This cover closes the electronics tub of a robotic mower against hose jets, from -10 to 50 °C, 100,000 a year. With x rearward from the rear axle and z up from the ground, the tub's rim lies at z 168 with half outline (-380,76) (-366,94) (-362,136) (-164,136) (-145,113) (47,113) (60,127) (96,127), a 4 mm foam strip on z 163 just outside it, and 3.5 mm screws at (-391,±22) (-322,±147) (-236,±147) (-145,±130.5) (-20,±124) (72,±138) (107,±62). It carries a lidar bracket (-356,±39), control tray (-258,±62) (-152,±72), deck (-98,±62) (36,±62) at z 238, 4 mm lid pins (-296,±39) at z 224.8, an upright 8 mm shaft (-228,0) and sensor boards with screws 26 apart at (-345,±70) (-341,±109.5) (-34,0), and clears linkage up to z 191 between x -280 and -115 and a magnet that descends to z 229 at (-34,0). Leads pass through 12 mm grommets at (-356,0) and (44,0) and come from the keypad at (-172,0); a 5 mm vent plug with a membrane sits at (20,0).

The joint decides the flange. A tongue 2.6 mm wide reaches down to z 165.8 and squeezes the foam from 4 to 2.8 mm, while 14 lugs take the screws.

I mould it in PP-GF30 with 3 mm walls: stiff between screws, and it takes up no water. Two hoods rise from the flange. The front one has its inside at z 201, 10 mm over the linkage. The rear one tops out at z 228, 1 mm under the pressed magnet, so the sensor below reads it through a closed wall.

Hollow towers lift the deck's seats to z 238 and let their screws come from inside. The shaft turns in an 8.2 mm bore, nearly 18 mm long. Open-topped saddles take the lid pins. Small bosses underneath hold the sensor boards, and four slotted combs grip leads beside the linkage. The few holes for leads are round and plain, for grommets, apart from the keypad's, which lies under the tray, within a foam ring that the tray squeezes on the hood from 4 to 2.4 mm. Bonded seals under the screws' heads close the eight holes for tray and deck, and an O-ring in a groove of the shaft closes its bore.

The model, in build123d:

```python
"""Inner cover."""

import math
from build123d import *

WALL = 3.0  # of the large mouldings
DRAFT = 1.0
SIDES = (-1, 1)  # left, right
PILOT = {2.9: 2.3, 3.5: 2.8, 4.2: 3.3}
CLEAR = {2.9: 3.4, 3.5: 4.2, 4.2: 5.0}
BOSS = {2.9: 6.2, 3.5: 7.4, 4.2: 8.6}
CASTER_X = -341
CASTER_Y = 117
LIDAR_X = -364
BUMP_MAGNETS = [(-345, 70)]
SKIN = 2.5  # wall of deck, lid and tray
HINGE_X = -296
HINGE_Z = 224.8
HINGE_Y = 35
TRAY_SCREWS = [(-258, 62), (-152, 72)]
KEYPAD_X = -172
STOP_X = -34
DECK_SCREWS = [(-98, 62), (36, 62)]
DECK_SCREW_Z = 238
FLANGE_Z = 160
RIM_Z = 168
DRIVE_Y = 113
FLANGE = 6.5
TUB_PLAN = [(-380, 76, 10), (-366, 94, 12), (-362, 136, 16), (-164, 136, 14), (-145, DRIVE_Y, 10), (47, DRIVE_Y, 8), (60, 127, 9), (96, 127, 30)]
COVER_SCREWS = [(-391, 22), (-322, 147), (-236, 147), (-145, 130.5), (-20, 124), (72, 138), (107, 62)]
HOODS = [(-318, -118, 92, 204), (-128, 76, 90, 228)]  # x from and to, half width, top
SMALL_WAY = 12
COMB_X, COMB_Y, COMB_Z, COMB_SLOT = (-285, -175), (99, 107, 115), 163, 3.6  # combs under the cover grip the leads of lidar, bump and lift sensors beside the links
HALL_PITCH = 26
HALL_DROP = 7
PEDESTAL_Y = 39
CAM_X = -228


def tan(degrees):
    return math.tan(math.radians(degrees))


def polar(r, degrees):
    return r * math.cos(math.radians(degrees)), r * math.sin(math.radians(degrees))


def pairs(half):
    """Each point (x, y, ...) on the left and on the right."""
    return [(p[0], s * p[1], *p[2:]) for p in half for s in (SIDES if p[1] else (1,))]


def whole(half):
    """A symmetric outline from its half, which runs from front to rear or back at y >= 0."""
    return [*half, *((p[0], -p[1], *p[2:]) for p in reversed(half) if p[1])]


def outline(points, grow=0.0, z=0.0):
    """A polygon through (x, y) or (x, y, corner radius), grown all round."""
    corners = [Vector(p[0], p[1], z) for p in points]
    turn = math.copysign(1, sum(a.X * b.Y - b.X * a.Y for a, b in zip(corners, corners[1:] + corners[:1])))
    spots = []
    for k, (p, c) in enumerate(zip(points, corners)):
        u, v = (c - corners[k - 1]).normalized(), (corners[(k + 1) % len(points)] - c).normalized()
        bend = math.atan2(u.cross(v).Z, u.dot(v))
        c = c + Vector(u.Y + v.Y, -u.X - v.X).normalized() * (turn * grow / math.cos(bend / 2))
        if len(p) < 3 or not p[2]:
            spots.append([c])
            continue
        r = max(p[2] + grow * turn * math.copysign(1, bend), 0.3)
        leg = r * math.tan(abs(bend) / 2)
        spots.append([c - u * leg, c + (v - u).normalized() * (r / math.cos(bend / 2) - r), c + v * leg])
    edges = []
    for here, there in zip(spots, spots[1:] + spots[:1]):
        if len(here) == 3:
            edges.append(Edge.make_three_point_arc(*here))
        if (there[0] - here[-1]).length > 1e-6:
            edges.append(Edge.make_line(here[-1], there[0]))
    return Wire(edges)


def oblong(x0, x1, y0, y1, r=0.0):
    return [(x0, y0, r), (x1, y0, r), (x1, y1, r), (x0, y1, r)]


def stepped(points, *levels, on=Plane.XY):
    """The outline carried through levels (z, grow)."""
    return on * Solid.make_loft([outline(points, grow, z) for z, grow in levels], ruled=True)


def drafted(points, z0, z1, draft=DRAFT, grow=0.0, on=Plane.XY):
    """The outline at z0, narrowing toward z1."""
    if not draft:
        return on * Solid.extrude(Face(outline(points, grow, z0)), (0, 0, z1 - z0))
    return stepped(points, (z0, grow), (z1, grow - abs(z1 - z0) * tan(draft)), on=on)


SIDE_VIEW = Plane((0, 0, 0), x_dir=(1, 0, 0), z_dir=(0, -1, 0))  # (x, z), toward the left
REAR_VIEW = Plane.YZ  # (y, z), toward the rear


def peg(x, y, d, z0, z1, draft=0.6, on=Plane.XY):
    """A round boss or hole, d across at z0, narrowing toward z1."""
    at, h = Plane((x, y, z0), x_dir=(1, 0, 0), z_dir=(0, 0, z1 - z0)), abs(z1 - z0)
    return on * (Solid.make_cone(d / 2, d / 2 - h * tan(draft), h, at) if draft else Solid.make_cylinder(d / 2, h, at))


def turned(profile, x=0.0, y=0.0):
    """A profile (r, z) or (r, z, corner radius) turned about an upright axis."""
    return Pos(x, y) * Solid.revolve(SIDE_VIEW * Face(outline(profile)), 360, Axis.Z)


def bosses(places, size, top, root):
    """Screw bosses that stand from root to top."""
    return [peg(x, y, BOSS[size], top, root, -0.6) for x, y, *_ in places]


def pilots(places, size, top, bottom):
    """Blind pilot holes with a lead-in, from top to bottom."""
    way, r = math.copysign(1, bottom - top), PILOT[size] / 2
    return [turned([(0, top - way), (r + 0.5, top - way), (r + 0.5, top), (r + 0.07, top + way * 0.6), (r + 0.07 - abs(bottom - top) * tan(0.6), bottom), (0, bottom)], x, y) for x, y, *_ in places]


def holes(places, d, z0, z1, draft=0.0):
    return [peg(x, y, d, z0, z1, draft) for x, y, *_ in places]


def rib(a, b, thick, z0, z1, draft=0.6):
    """A straight rib from a to b, thick at z0 and thinner at z1."""
    n = (Vector(b) - Vector(a)).normalized() * (thick / 2)
    return drafted([(p[0] + s * n.Y, p[1] - s * n.X) for p, s in ((a, 1), (b, 1), (b, -1), (a, -1))], z0, z1, draft)


def one(shape):
    """The largest solid of a result."""
    return max((s for part in (shape if isinstance(shape, list) else [shape]) for s in part.solids()), key=lambda s: s.volume)


def ears(z0, z1):
    """The flange's lugs for the cover's screws."""
    return [peg(x, y, 12.4, z0, z1, 0) for x, y in pairs(COVER_SCREWS)]


def hood_body(wall=0.0):
    parts = [drafted(oblong(x0, x1, -y, y, 18), RIM_Z + 1 - 2 * bool(wall), top - wall, 3, -wall) for x0, x1, y, top in HOODS]
    return one(parts[0].fuse(parts[1]).clean())


HALL_SPOTS = [*((x, y, RIM_Z, 0) for x, y in pairs(BUMP_MAGNETS)), (STOP_X, 0, HOODS[1][3] - WALL, 0), *((CASTER_X, s * (CASTER_Y - 7.5), RIM_Z, -90 * s) for s in SIDES)]
VENT, RAIN_GROMMET, LIDAR_GROMMET = (20, 0), (44, 0), (LIDAR_X + 8, 0)


def hall_screws(x=0.0, y=0.0, turn=0.0):
    return [(x + u, y + v) for u, v in (polar(s * HALL_PITCH / 2, 90 + turn) for s in SIDES)]


def lead_comb(x, side):
    """A rib with a slot for each lead; the slots widen at the mouth."""
    foot, r = COMB_Z - 6, COMB_SLOT / 2
    slot = [(0.8 + r, foot - 1), (0.1 + r, foot + 1.5), (r, COMB_Z + r, r - 0.1)]
    slots = [drafted([(side * y + u, *rest) for u, *rest in (*slot, *((-u, *rest) for u, *rest in slot[::-1]))], x - 3, x + 3, 0, 0, REAR_VIEW) for y in COMB_Y]
    return one(rib((x, side * (COMB_Y[0] - 5)), (x, side * (COMB_Y[-1] + 5)), 2.2, RIM_Z + 1, foot).cut(*slots))


plan, top, low, high = whole(TUB_PLAN), RIM_Z + WALL, HOODS[0][3], HOODS[1][3]
feet = [(LIDAR_X + 8, s * PEDESTAL_Y) for s in SIDES]
with BuildPart() as cover:
    add([drafted(plan, RIM_Z, top, 0, FLANGE), *ears(RIM_Z, top), hood_body()])
    add([drafted(plan, RIM_Z + 1, FLANGE_Z + WALL + 2.8, 1, 3.6).cut(drafted(plan, RIM_Z + 2, FLANGE_Z, -1, 0.9)),  # tongue that presses the seal
         *(peg(x, y, 14, DECK_SCREW_Z, high - 1, -2) for x, y in pairs(DECK_SCREWS)),
         *(drafted(oblong(HINGE_X - 4.4, HINGE_X + 4.4, s * (HINGE_Y + 2.4), s * (HINGE_Y + 5.6)), low - 1, HINGE_Z + 0.6, 0.6) for s in SIDES)])  # saddles of the lid
    add(hood_body(WALL), mode=Mode.SUBTRACT)
    add([peg(CAM_X, 0, 13.4, low - 1, low - 10), peg(CAM_X, 0, 13.4, low - 1, low + 9), *bosses(feet, 3.5, RIM_Z - 10, RIM_Z + 1), *(lead_comb(x, s) for x in COMB_X for s in SIDES),
         *(b for x, y, z, turn in HALL_SPOTS for b in bosses(hall_screws(x, y, turn), 2.9, z - HALL_DROP, z + 1))])
    add([*holes(pairs(COVER_SCREWS), CLEAR[3.5], RIM_Z - 1, top + 1), *(peg(x, y, 9, DECK_SCREW_Z - SKIN, high - WALL - 1, -2) for x, y in pairs(DECK_SCREWS)),
         *holes(pairs(DECK_SCREWS), CLEAR[3.5], high, DECK_SCREW_Z + 1), *holes(pairs(TRAY_SCREWS), CLEAR[3.5], low - WALL - 1, low + 1), *pilots(feet, 3.5, top, RIM_Z - 8),
         turned([(0, low - 11), (4.5, low - 11), (4.5, low - 10), (4.1, low - 9.4), (4.1, low + 8.2), (4.7, low + 9), (4.7, low + 10), (0, low + 10)], CAM_X, 0),
         *(h for x, y, z, turn in HALL_SPOTS for h in pilots(hall_screws(x, y, turn), 2.9, z - HALL_DROP, z + 1.5)),
         *(drafted([(HINGE_X - 2.1, HINGE_Z - 2.1, 2), (HINGE_X + 2.1, HINGE_Z - 2.1, 2), (HINGE_X + 2.3, HINGE_Z + 4), (HINGE_X - 2.3, HINGE_Z + 4)], s * HINGE_Y, s * (HINGE_Y + 8), 0, 0, SIDE_VIEW) for s in SIDES),
         drafted(oblong(KEYPAD_X - 9, KEYPAD_X + 9, -18, 18, 3), low - WALL - 1, low + 1, 0), peg(*LIDAR_GROMMET, SMALL_WAY, RIM_Z - 1, top + 1, 0),
         peg(*RAIN_GROMMET, SMALL_WAY, high - WALL - 1, high + 1, 0), peg(*VENT, 5, high - WALL - 1, high + 1, 0)], mode=Mode.SUBTRACT)

result = one(cover.part)
```
